Needed: 300 brackets a year that carry a dispenser's tool plate, with up to 5 kg acting 38 mm ahead of the plate's back, out through the front of the hood. The bracket starts on a vertical slide, which brings four M4 screws 32 mm apart sideways and 12 mm in height; from the centre of that pattern the plate's back lies 61 mm forward, with M5 screws 44 mm to each side and 4 mm down. The hood's wall stands between 49.8 and 51 mm forward and has a slot 54 mm wide, whose upper edge comes within 18 mm above the centre at the top of the travel, and a cable tie 30 mm wide stands 1 mm proud of the plate's back, 8 mm below the centre.

The bracket must be narrow in the hood's slot and wide at the plate, so it is a T in plan, milled from aluminium plate and anodised. The neck is 50 mm wide and 24 mm high. It has 2 mm to spare on each side of the slot, about 0.7 mm where the root fillet widens it, and 6 mm above it at the top of the travel.

In front of the hood only 10 mm remain to the tool plate. The cross-piece takes 8 of them and runs 2 mm clear of the wall. It is 100 mm wide, for the M5 threads at 44 mm.

Its front face is cut back 3 mm in the middle. The cable tie passes there, and the plate bears on two outer pads. At the slide the tool gives 49 N x 99 mm = 4.9 N m, about 1 MPa in the neck. Fillets of 5.5 mm let an ordinary end mill cut the corners.

CAD program (build123d, mm):

```python
"""Tool adapter: y = 0 at the tool plate's back, and y runs rearward to the slide; x = z = 0 on the centre of the slide's four screws."""

import math
from build123d import *

UP = (0, 0, 1)
FRONT = (0, -1, 0)
REAR = (0, 1, 0)
CUT, BOTH = Mode.SUBTRACT, (-1, 1)
G18, G14, OUTLET_THREAD = 9.73, 13.16, 24  # 1/8 and 1/4 pipe threads; M24 x 1.5
PITCH = {3: 0.5, 4: 0.7, 5: 0.8, 6: 1, 8: 1.25, G18: 0.907, 10: 1.5, G14: 1.337, OUTLET_THREAD: 1.5}
CORE = {3: 2.5, 4: 3.3, 5: 4.2, 6: 5, 8: 6.8, G18: 8.8, 10: 8.5, G14: 11.8, OUTLET_THREAD: 22.5}
PLATE_T = 6
CAR_Z = 30
BEAM_Y = 430
BACK_Y = BEAM_Y - 3
Z_FLOOR, Z_MID, Z_POSE = BACK_Y - PLATE_T, 550, -34
SLIDE_X = (-147, 68)
SLIDE_T = 10
ADAPTER_H, NECK_W, ADAPTER_T = 24, 50, 8
ADAPTER_Z = Z_MID + Z_POSE + SLIDE_X[0] + ADAPTER_H / 2
NECK_SCREWS = [(sx * 16, sz * 6) for sx in BOTH for sz in BOTH]
TOOL_Y, TOOL_T, TOOL_Z = 312, 8, 275
TOOL_HOLE_X, TOOL_ROWS = 44, [102 + 33 * k for k in range(4)]


def upright(points, y, dx=0, dz=0):
    """A pattern in x and z, shifted and put at a depth."""
    return [(x + dx, y, z + dz) for x, z in points]


def spots(points, way=UP):
    """Places whose z points along way, out of the work."""
    return [Plane(p, z_dir=way).location for p in points]


def mirrored(half):
    return half + [(-x, y) for x, y in reversed(half)]


def drilled(points, way, d, depth):
    with Locations(*spots(points, way)):
        Cylinder(d / 2, depth, align=(Align.CENTER, Align.CENTER, Align.MAX), mode=CUT)


def turned(profile):
    """Section of a round piece about z, from (radius, z) corners."""
    with BuildSketch(Plane.XZ) as section:
        Polygon(*profile, align=None)
    return section.sketch


def hollowed(points, way, profile):
    tool = Solid.revolve(turned(profile).face(), 360, Axis.Z)
    with Locations(*spots(points, way)):
        add(tool, mode=CUT)


def blind_thread(d, depth):
    """(radius, depth) corners of a tapped blind hole: the thread, three pitches of core and the drill's point."""
    core, floor = CORE[d] / 2, round(depth + 3 * PITCH[d], 1)
    return [(d / 2, 0), (d / 2, depth), (core, depth), (core, floor), (0, floor + core * math.tan(math.radians(31)))]


def tapped(points, way, d, depth):
    hollowed(points, way, [(0, 0)] + [(r, -z) for r, z in blind_thread(d, depth)])


ADAPTER_L = Z_FLOOR - CAR_Z - SLIDE_T - TOOL_Y - TOOL_T

with BuildPart() as adapter:
    with BuildSketch() as plan:
        Polygon(*mirrored([(22, 3), (28, 0), (50, 0), (50, ADAPTER_T), (NECK_W / 2 + 5, ADAPTER_T), (NECK_W / 2, ADAPTER_T), (NECK_W / 2, ADAPTER_L)]), align=None)
        fillet([v for v in plan.vertices() if abs(v.X) < NECK_W / 2 + 1 and v.Y < ADAPTER_L], 5.5)
    extrude(amount=ADAPTER_H / 2, both=True)
    tapped(upright(NECK_SCREWS, ADAPTER_L), REAR, 4, 12)
    drilled([(s * TOOL_HOLE_X, 0, TOOL_Z + TOOL_ROWS[0] - ADAPTER_Z) for s in BOTH], FRONT, 5, ADAPTER_T)

result = adapter.part
```
